- Guard round the pivot of a swinging stop lever on a robot's base; it keeps hands and spatter off at the back and sides. A flat lid closes its top.
- Datum: the lever's pivot, and the milled pad the guard stands on.
- An iron boss rises 60 mm from the pad inside it, from 19 mm behind the pivot to 80 mm ahead and up to 73 mm to each side. An iron shelf, 39 mm high and 48 mm to each side, runs on from it under the lever to 140 mm ahead. The pivot screw's head ends 73 mm above the pad.
- The lever leaves forwards and swings 21 degrees each way; 93 mm ahead of the pivot it sweeps 51 mm to each side. In a runaway it bends 27 degrees further at its neck, 76 mm from the pivot, reaches about 70 mm to that side there, and is renewed.
- The robot's turning skirt, 198 mm in radius about an axis 300 mm ahead, passes in front from 63 mm above the pad.
- Threads in the base: two M8, 15 mm ahead and 100 mm to each side.
- No load beyond knocks. 400 a year.

This is a ring of wall round the boss, open at top and bottom, so it can be sand-cast in A356 without a core. The walls have 1 degree of draft and run from about 5 mm at the rim to 9 mm at the foot. Only the sole and the rim are milled.

It stands 93 mm high, which leaves 20 mm over the pivot screw. The front ends about 93 mm ahead of the pivot, about 10 mm behind the turning skirt's rearmost point. A mouth about 125 mm wide runs the whole height of the front wall, so the iron shelf passes out under the lever, and the lever clears its edges by more than 10 mm at full swing. It doesn't clear them in a runaway: the bent lever reaches about 70 mm to the side and the mouth's edge stands at 63 mm, so it runs about 7 mm into the guard, which must then be renewed with the lever. To clear it, the mouth's edges must be bevelled at 45 degrees over the guard's whole height, opening to 75 mm to each side at the front face: the bent lever then passes about 3 mm clear, and about 5 mm of metal stays beside the lid's front threads.

Two lugs, 10 mm thick, reach out to the M8 threads and keep the screws accessible from above. The room's corners are filled in, and that metal takes four M5 threads for the lid without separate bosses.

The model, in OpenSCAD:

```openscad
// Guard round the stop lever's pivot; here the lever is called dog, and the guard box.
// The origin is the robot's turning axis at the floor: the pivot stands at x = -300 and the pad at z = 154, and x points ahead.
// Of the base's features only the places of the box screws are used.

$fn = 96;
eps = 0.01;

DRAFT = 1.5;
BOX_DRAFT = 1;
STOCK = 3;  // machining stock on castings
PITCH_5 = 0.8;
CLEAR_8 = 9;
POINT = 140;  // drill point
BOX_X0 = -330;
BOX_X1 = -208;
BOX_Y = 86;
BOX_Z0 = 154;
BOX_Z1 = 247;
BOX_LUG_X = -285;
BOX_LUG_Y = 100;
BOX_LUG_H = 10;
BOX_LUG_R = 11;
BOX_LUG_EDGE = 2;
MOUTH = 62;
ARC_STEPS = 16;

height = BOX_Z1 - BOX_Z0 + 2 * STOCK;

// An outline that is even about the x axis, from its +y half listed from back to front.
function plan(half) = concat(
    [for (p = half) [p[0], -p[1], p[2]]],
    [for (i = [len(half) - 1 : -1 : 0]) half[i]]
);

function toward(a, b) = let (d = [b[0] - a[0], b[1] - a[1]]) d / norm(d);

// The points of an anticlockwise polygon with corners (x, y, r), drawn in by a distance.
function rounded(corners, by = 0) = let (n = len(corners)) [
    for (i = [0 : n - 1])
        let (
            c = corners[i],
            p = toward(c, corners[(i + n - 1) % n]),
            q = toward(c, corners[(i + 1) % n]),
            turn = cross(q, p),
            centre = [c[0], c[1]] + (p + q) * c[2] / abs(turn),
            r = sign(turn) * c[2] - by,  // negative at a hollow corner
            first = atan2(-p[1], -p[0]) - 90,
            sweep = atan2(turn, -(p * q))
        )
        for (k = [0 : ARC_STEPS])
            let (a = first + sweep * k / ARC_STEPS)
            centre + r * [cos(a), sin(a)]
];

// The outline at the top, narrowing downwards with draft.
module drafted_room(corners, h, draft) {
    low = rounded(corners, h * tan(draft));
    high = rounded(corners);
    n = len(low);
    polyhedron(
        points = concat([for (p = low) [p[0], p[1], 0]], [for (p = high) [p[0], p[1], h]]),
        faces = concat(
            [[for (i = [0 : n - 1]) i]],
            [[for (i = [n - 1 : -1 : 0]) n + i]],
            [for (i = [0 : n - 1]) [i, n + i, n + (i + 1) % n]],
            [for (i = [0 : n - 1]) [i, n + (i + 1) % n, (i + 1) % n]]
        ),
        convexity = 6
    );
}

module shell() {
    r = 9;
    translate([0, 0, BOX_Z0 - STOCK])
        hull()
            for (x = [BOX_X0 - 1 + r, BOX_X1 + 1 - r], y = [-BOX_Y - 1 + r, BOX_Y + 1 - r])
                translate([x, y, 0])
                    cylinder(r1 = r, r2 = r - height * tan(BOX_DRAFT), h = height);
}

// A drafted boss with its top edge rounded.
module boss(r, h, edge) {
    edge_r = r - (h - edge) * tan(DRAFT) - edge / cos(DRAFT);
    rotate_extrude()
        polygon(concat(
            [[0, 0], [r, 0]],
            [for (k = [0 : ARC_STEPS])
                let (a = DRAFT + (90 - DRAFT) * k / ARC_STEPS)
                [edge_r + edge * cos(a), h - edge + edge * sin(a)]],
            [[0, h]]
        ));
}

module lugs() {
    hull()
        for (y = [-BOX_LUG_Y, BOX_LUG_Y])
            translate([BOX_LUG_X, y, BOX_Z0 - STOCK])
                boss(BOX_LUG_R, BOX_LUG_H + STOCK, BOX_LUG_EDGE);
}

module room() {
    translate([0, 0, BOX_Z0 - STOCK])
        drafted_room(plan([
            [BOX_X0 + 6, 60, 4], [BOX_X0 + 17, 68, 6], [BOX_X0 + 26, 80, 4],
            [BOX_X1 - 26, 80, 4], [BOX_X1 - 17, 69, 6], [BOX_X1 - 6, 66, 4]
        ]), height, BOX_DRAFT);
}

// the dog reaches out here
module mouth() {
    translate([BOX_X1 - 14, 0, 0])
        rotate([90, 0, 90])
            linear_extrude(20)
                polygon([
                    [MOUTH, BOX_Z0 - 20], [MOUTH + 2.5, BOX_Z1 + 30],
                    [-MOUTH - 2.5, BOX_Z1 + 30], [-MOUTH, BOX_Z0 - 20]
                ]);
}

module face_cut(z, half_y) {
    translate([BOX_X0 - 12, -half_y, z])
        cube([BOX_X1 - BOX_X0 + 24, 2 * half_y, STOCK + 1]);
}

// Tapped hole down from the origin, with its core drilled deeper.
module tap(d, pitch, depth) {
    core = d - pitch;
    deep = depth + 3 * pitch;
    rotate_extrude()
        polygon([
            [0, 1], [d / 2, 1], [d / 2, -depth], [core / 2, -depth],
            [core / 2, -deep], [0, -deep - core / 2 / tan(POINT / 2)]
        ]);
}

difference() {
    union() {
        shell();
        lugs();
    }
    room();
    mouth();

    // sole
    face_cut(BOX_Z0 - STOCK - 1, 125);

    // lug screws
    for (y = [-BOX_LUG_Y, BOX_LUG_Y])
        translate([BOX_LUG_X, y, BOX_Z0 - eps])
            cylinder(d = CLEAR_8, h = BOX_LUG_H + 1 + eps);

    // rim
    face_cut(BOX_Z1, 100);

    // lid screws
    for (x = [BOX_X0 + 10, BOX_X1 - 10], y = [-BOX_Y + 10, BOX_Y - 10])
        translate([x, y, BOX_Z1])
            tap(5, PITCH_5, 11);
}
```
